Air enters a welded steel pressure chamber through this part.

- The chamber is a tube, 110 mm outside with a 5 mm wall, pierced by a radial hole of 16 mm. The joint is permanent and airtight at 0.7 MPa.
- Outside, it takes a push-in fitting with an R1/8 taper thread to ISO 7-1.
- Behind the fitting sits a small brass restrictor: M5 thread 7 mm long, head 7.5 mm in diameter and 3.5 mm high. It must seat on its head and come out from outside once the fitting is off.
- A baffle of 90 mm diameter is lifted out through the tube's 100 mm bore. It may be pushed to one side to pass this part.
- Yearly need: 400.

A 5 mm wall is too thin for a taper pipe thread, so the thread gets its own body, turned from S235 bar that welds to the tube.

A collar of 20 mm diameter and 7 mm length stays outside and gives the weld an edge. A spigot of 15.8 mm locates it in the hole.

The bore works in steps from the outside. The Rp1/8 thread is 10.5 mm deep and its drilled hole ends in a floor at 12.5 mm, where the restrictor's head seats. The last 7.5 mm are tapped M5.

That makes 20 mm in all, of which 8 mm stand inside the tube. The free width is then 92 mm, so the 90 mm baffle still passes. The port is tapped in a jig, to a plug gauge.

The model, in build123d:

```python
"""Port socket."""

from build123d import *

BARREL_D = 110
RESTRICTOR_THREAD = 5
SOCKET_FACE_R = 62
SOCKET_D, SOCKET_SPIGOT, SOCKET_PLAY, SOCKET_L = 20, 16, 0.2, 20
WELL_THREAD = 32
CAP_THREAD = 24
R18 = 9.73
PORT_THREAD_L, PORT_DEPTH = 10.5, 12.5  # Rp 1/8, ISO 7-1, with 8 of full thread for the R 1/8 fittings
TAP_DRILL = {3: 2.5, 4: 3.3, 5: 4.2, 6: 5, 8: 6.8, 10: 8.5, 12: 10.2, 16: 14, CAP_THREAD: 23, WELL_THREAD: 30.5, R18: 8.6}
EDGE = 0.5
DOWN = (Align.CENTER, Align.CENTER, Align.MAX)

with BuildPart() as socket:
    Cylinder(SOCKET_D / 2, SOCKET_FACE_R - BARREL_D / 2, align=DOWN)
    Cylinder((SOCKET_SPIGOT - SOCKET_PLAY) / 2, SOCKET_L, align=DOWN)
    chamfer(socket.edges().group_by(Axis.Z)[0] + socket.edges().group_by(Axis.Z)[-1], EDGE)
    Cylinder(R18 / 2, PORT_THREAD_L, align=DOWN, mode=Mode.SUBTRACT)  # Rp 1/8, ISO 7-1
    Cylinder(TAP_DRILL[R18] / 2, PORT_DEPTH, align=DOWN, mode=Mode.SUBTRACT)  # the restrictor seats on its floor
    Hole(RESTRICTOR_THREAD / 2)

result = socket.part
```
